The wearer of a cord-driven prosthetic arm must be able to shorten the main cord by hand, in steps of 6 mm or less. This piece holds the cord's end and its spare length.

It sits in a pocket of the elbow's ratchet wheel:

- The pocket is 9.3 mm wide and 6.3 mm high, with a flat closed end. It is open at the wheel's edge, about 7 mm from that end.
- On its sprung floor, 4.5 mm from the closed end and on the centre line, stands a pip 2 mm across and 0.55 mm high.
- The cord comes in at mid-height and pulls the piece toward the closed end.

The cord is 0.8 mm braided line with up to 200 N on it. A knot keeps only half of the line's strength. Expect sweat and rinsing. 60 a year.

The pocket's flat walls can hold a square against turning, so I make a spool with two flanges 9 mm square. It is 6 mm high in all. The wearer pulls it out sideways, turns it and pushes it back in any of four ways.

The waist is 5.2 mm across, so a quarter turn takes up π × 6 / 4 = 4.7 mm in the first layer of cord. The cord turns the spool with 200 N × 3 mm = 0.6 N m, and from a second layer with 200 N × 3.8 mm = 0.76 N m, which the flanges pass to the pocket.

The waist is 3 mm high, so three turns of cord lie side by side, and their friction takes the pull off the knot. The knot sits in a 2.4 mm counterbore, 2 mm deep, under those turns. It cannot stand out and jam in the pocket.

Those three turns fill the waist, and what the wearer winds in next lies on top of them. A waist 6 mm across would miss the 6 mm step there, with π × 8.4 / 4 = 6.6 mm a quarter turn. At 5.2 mm across it takes up π × 7.6 / 4 = 5.97 mm. At 200 N it bends at about 30 MPa across the knot's hole, which PETG stands along its layers.

Both faces have a dimple for the pip, so either way up clicks in.

It is printed in PETG, in fine layers, standing on its flanges' edges. The waist then bends along the layers and not across them.

CAD program (build123d, mm):

```python
"""Tensioner. A spool with square flanges, which the cord draws into its pocket. It comes out sideways with its cord, and goes back in four ways.

The cord is knotted in the cross hole's counterbore, and three turns or more take the pull off the knot.."""

from build123d import *

GAP = 0.3  # running clearance between printed faces
PUSH = 0.15  # clearance a side where a piece is only pushed in
LEAD_IN = 0.5
FAR = 90  # reach of cutting sketches
SPOOL_AF = 9
SPOOL_FLANGE = 1.5
SPOOL_D, SPOOL_WAIST, SPOOL_HOLE_D = 5.2, 3, 1.4  # a quarter turn takes up less than 6, in the second layer of cord too
SPOOL_KNOT_D, SPOOL_KNOT_DEPTH = 2.4, 2  # sinks the knot under the turns
PIP_R = 1
PIP_H = 0.55
SPOOL_H = SPOOL_WAIST + 2 * SPOOL_FLANGE


def bore(start, end, diameter):
    way = Vector(end) - Vector(start)
    return Solid.make_cylinder(diameter / 2, way.length, Plane(start, z_dir=way))


def pip(grow):
    """On the floor of the tensioner's pocket; grown, the dimple for it."""
    return Solid.make_cone(PIP_R + grow, PIP_R - PIP_H + grow, PIP_H + grow, Plane((0, 0, -SPOOL_H / 2 - PUSH)))


with BuildPart() as part:
    with BuildSketch():
        RectangleRounded(SPOOL_AF, SPOOL_AF, 2 * LEAD_IN)
    extrude(amount=SPOOL_H / 2, both=True)
    chamfer(part.faces().filter_by(Axis.Z).edges(), GAP)
    with BuildSketch(Plane.XZ):
        with Locations((SPOOL_D / 2, 0)):
            RectangleRounded(SPOOL_AF, SPOOL_WAIST, LEAD_IN, align=(Align.MIN, Align.CENTER))
    revolve(axis=Axis.Z, mode=Mode.SUBTRACT)
    Cylinder(SPOOL_HOLE_D / 2, FAR, rotation=(0, 90, 0), mode=Mode.SUBTRACT)
    add(bore((SPOOL_D / 2 - SPOOL_KNOT_DEPTH, 0, 0), (SPOOL_AF, 0, 0), SPOOL_KNOT_D), mode=Mode.SUBTRACT)
    add([Rot(angle, 0, 0) * pip(PUSH) for angle in (0, 180)], mode=Mode.SUBTRACT)

result = part.part
```
